Background: the sloping front panel of a sculpture's neck is held off a steel mast at two heights. This is the lower support.
- Datum: floor level and the mast's axis. The mast's front face is 50 mm in front of the axis.
- At the far end, a steel plate 120 x 56 x 8 mm is welded on to take the panel. The middle of its rear face is 421.6 mm in front of the axis and 359.4 mm up.
- That plate leans 23° from the vertical, its top toward the mast.
- Both ends are welded shut.
- Load: 500 N in any direction at the plate, for instance a child standing on the panel.
- One a year, indoors, painted.

A child's weight at the plate is the governing case: 500 N × 0.372 m = 186 N m at the mast. Square tube 40 x 3 has a section modulus of about 4.7 cm³, so it sees 40 MPa, well inside S235. Its flat end also sits squarely on the mast's flat face.

The piece is sawn from stock, 371.6 mm long on its axis. One end is square; the other is cut at 23° so that the plate lies flush and the weld gap is even all round. Since both ends are welded shut, a 4 mm hole in one wall, 80 mm from the mast, lets the hot air out while the last weld is closed.

CAD program (build123d, mm):

```python
"""Lower throat stay. Its origin lies on the tube's axis at the mast's front face, 50 in front of the mast's axis and 359.4 above the floor.
Its own z points forward to the plate, its own y down."""

import math
from build123d import *

FLANGE_TOP = 1550
EAR_X = 400
PLINTH_H = 68
NECK_FRONT, NECK_BACK, NECK_PANEL_T = -192, 247, 18
THROAT_TILT = 23
THROAT_FOOT_Y = -554
BASE_T = 12
MAST, SPINE, ARM, TUBE = (100, 4, 8), (80, 4, 8), (60, 3, 6), (40, 3, 6)  # square tube: width, wall, corner radius
FLANGE_T = 12
MAST_FLANGE_T = 15
STAY_PLATE = (120, 44, 8)
THROAT_STAYS = {"lower": 320, "upper": 820}
THROAT_PLATE = (120, 56, 8)
CLIP_Z = (800, 1050, 1300)
VENT_HOLE = 4
SPINE_TOP = 2630
BEAM_LENGTH = 300
HOOP_HALF = 320
CHEEK_Z = 1260
BROW_Z = 1920
GEAR_Z = 430
GEAR_SCREW_Y = 128
MAST_EARTH_AT = (0, -10)


def sin(a):
    return math.sin(math.radians(a))


def cos(a):
    return math.cos(math.radians(a))


def tan(a):
    return math.tan(math.radians(a))


def rounded(corners):
    """A flat face through corners (x, y, radius)."""
    points, edges = [Vector(c[0], c[1]) for c in corners], []
    arcs = [bend(points[i - 1], p, points[(i + 1) % len(points)], corners[i][2]) for i, p in enumerate(points)]
    for before, arc in zip(arcs[-1:] + arcs, arcs):
        edges.append(Edge.make_line(before[-1], arc[0]))
        if len(arc) == 3:
            edges.append(Edge.make_three_point_arc(*arc))
    face = Face(Wire(edges))
    return face if face.normal_at().Z > 0 else -face


def bend(a, b, c, radius):
    """Start, middle and end of the arc that rounds the corner b."""
    u, w = (a - b).normalized(), (c - b).normalized()
    half = u.get_angle(w) / 2
    return [b + u * (radius / tan(half)), b + (u + w).normalized() * (radius / sin(half) - radius), b + w * (radius / tan(half))] if radius else [b]


ON_FLOOR = (Align.CENTER, Align.CENTER, Align.MIN)
THROAT_PLANE = Plane((0, THROAT_FOOT_Y, PLINTH_H), (1, 0, 0), (0, -cos(THROAT_TILT), sin(THROAT_TILT)))


def pierced(outline, *openings):
    """A flat face less its openings: each a diameter or a shape, and its places."""
    with BuildSketch() as sketch:
        add(outline)
        for shape, places in openings:
            with Locations(*places):
                add(shape, mode=Mode.SUBTRACT) if isinstance(shape, Face) else Circle(shape / 2, mode=Mode.SUBTRACT)
    return sketch.face()


def rectangle(width, height, radius=0, at=(0, 0)):
    return rounded([(at[0] + x * width / 2, at[1] + y * height / 2, radius) for x, y in ((1, -1), (1, 1), (-1, 1), (-1, -1))])


def tube_section(size):
    width, wall, radius = size
    return pierced(rectangle(width, width, radius), (rectangle(width - 2 * wall, width - 2 * wall, radius - wall), [(0, 0)]))


def tube(size, length, holes=(), bevel=0):
    """Square tube along z; its holes are (height, angle round the tube, diameter), each through one wall. Its far end may be cut at a bevel."""
    with BuildPart() as part:
        extrude(tube_section(size), length + size[0] * tan(bevel))
        if bevel:
            split(bisect_by=Plane((0, 0, length), z_dir=(0, -sin(bevel), cos(bevel))), keep=Keep.BOTTOM)
        for z, angle, d in holes:
            with Locations(Plane((0, 0, z), z_dir=(cos(angle), sin(angle), 0))):
                Cylinder(d / 2, size[0], align=ON_FLOOR, mode=Mode.SUBTRACT)
    return part.part


MAST_HALF, SPINE_HALF, TUBE_HALF = MAST[0] / 2, SPINE[0] / 2, TUBE[0] / 2
MAST_TOP = FLANGE_TOP - FLANGE_T - MAST_FLANGE_T
STAY_END = NECK_BACK - NECK_PANEL_T - STAY_PLATE[2]
BAFFLE_STAY_END = NECK_FRONT + NECK_PANEL_T + STAY_PLATE[2]
THROAT_PLATES = {name: THROAT_PLANE.location * Pos(0, up, -THROAT_PLATE[2]) for name, up in THROAT_STAYS.items()}
TUBES = {  # section, length, holes, bevel
    "mast": (MAST, MAST_TOP - BASE_T, [*((GEAR_Z + y - BASE_T, 90, 4) for y in (-GEAR_SCREW_Y, GEAR_SCREW_Y, MAST_EARTH_AT[1])),
                                       *((z - BASE_T, angle, 4) for z in CLIP_Z for angle in (0, 180))]),
    "neck stay": (TUBE, STAY_END - MAST_HALF, [(80, 0, VENT_HOLE)]),
    "baffle stay": (TUBE, -BAFFLE_STAY_END - MAST_HALF, [(60, 0, VENT_HOLE)]),
    **{f"{name} throat stay": (TUBE, -place.position.Y - MAST_HALF, [(80, 0, VENT_HOLE)], THROAT_TILT) for name, place in THROAT_PLATES.items()},
    "spine": (SPINE, SPINE_TOP - FLANGE_TOP, []),
    "cross bar": (TUBE, 2 * (HOOP_HALF + TUBE_HALF), []),
    "hanger": (TUBE, BROW_Z - CHEEK_Z - TUBE[0], [(80, 0, VENT_HOLE)]),
    "beam": (TUBE, BEAM_LENGTH, []),
    "ear arm": (ARM, EAR_X - SPINE_HALF, [])}

result = tube(*TUBES['lower throat stay'])
```
